Needed: a connecting rod between a gripper's crank and its sliding jaw, 1,000 a year.

Its two pivots are 36 mm apart. Each is a fixed acetal bush, 6 mm in diameter and 4.2 mm long between its end faces, and the rod must turn freely on both. When the jaws close, the eye of the opposite rod, 9.4 mm across, comes alongside at the same height, with its centre 12.4 mm from the line between the pivots and, along that line, 6.5 mm short of the jaw's pivot. In normal gripping the rod pulls a few tens of newtons. If the jaws jam near the end of their stroke with the servo at stall, it sees 350 N, in pull or push. Indoors, dry, no lubrication.

A jam at 350 N sets the section; everything else is light. PA6-GF30 is strong enough, runs dry on acetal and can be moulded flat in a two-plate tool.

The rod is 3.8 mm thick, which leaves 0.4 mm of end play on the bushes. The holes are 6.2 mm, 0.1 mm of play a side for the scatter of moulded parts. Eyes of 9.4 mm leave a 1.6 mm wall: 350 / (2 × 1.6 × 3.8) = 29 MPa.

The shank is 5.4 mm wide and straight, so a jam puts only 350 / (5.4 × 3.8) = 17 MPa on it. It clears the opposite eye by 12.4 - 4.7 - 2.7 = 5 mm. A bow of 4 mm away from that eye would widen this gap to about 7 mm, but the two eyes pass 4.6 mm apart either way. And the bow would cost strength: in its middle, bending would give 350 × 4 / 18 mm³ = 78 MPa and direct load 17, together 95 MPa. Moist nylon has little in hand above that, so the servo's current would have to be limited near the stroke's ends. Radii of 12 mm blend the shank into each eye, where a sharp corner would start a crack.

CAD program (OpenSCAD, mm):

```openscad
// Rod. From the crank's pivot at the origin to the jaw's at x = ROD_L, with a straight shank.

$fn = 96;

ROD_L = 36;
ROD_T = 3.8;
ROD_WIDE = 5.4;
EYE_D = 9.4;
ROD_BLEND = 12;  // from the shank into each eye
BUSH_D = 6;
ROD_PLAY = 0.1;

DRAFT = tan(1);  // inward per mm of height
eps = 0.01;

// Centre of the blend beside the first eye, tangent to eye and shank
blend_y = ROD_WIDE / 2 + ROD_BLEND;
blend_x = sqrt(pow(EYE_D / 2 + ROD_BLEND, 2) - pow(blend_y, 2));


module eye() {
    cylinder(h = ROD_T, r1 = EYE_D / 2, r2 = EYE_D / 2 - ROD_T * DRAFT);
}


// The space beside the shank, with a blend at each end
module flank() {
    hull()
        for (x = [blend_x, ROD_L - blend_x])
            translate([x, blend_y, -eps])
                cylinder(h = ROD_T + 2 * eps,
                         r1 = ROD_BLEND - eps * DRAFT,
                         r2 = ROD_BLEND + (ROD_T + eps) * DRAFT,
                         $fn = 360);
}


module shank() {
    difference() {
        linear_extrude(ROD_T)
            polygon([
                [0, 0],
                [blend_x, -blend_y],
                [ROD_L - blend_x, -blend_y],
                [ROD_L, 0],
                [ROD_L - blend_x, blend_y],
                [blend_x, blend_y]
            ]);
        flank();
        mirror([0, 1, 0]) flank();
    }
}


module rod() {
    difference() {
        union() {
            shank();
            for (x = [0, ROD_L])
                translate([x, 0, 0]) eye();
        }
        for (x = [0, ROD_L])
            translate([x, 0, -eps])
                cylinder(h = ROD_T + 2 * eps, r = BUSH_D / 2 + ROD_PLAY);
    }
}

rod();
```
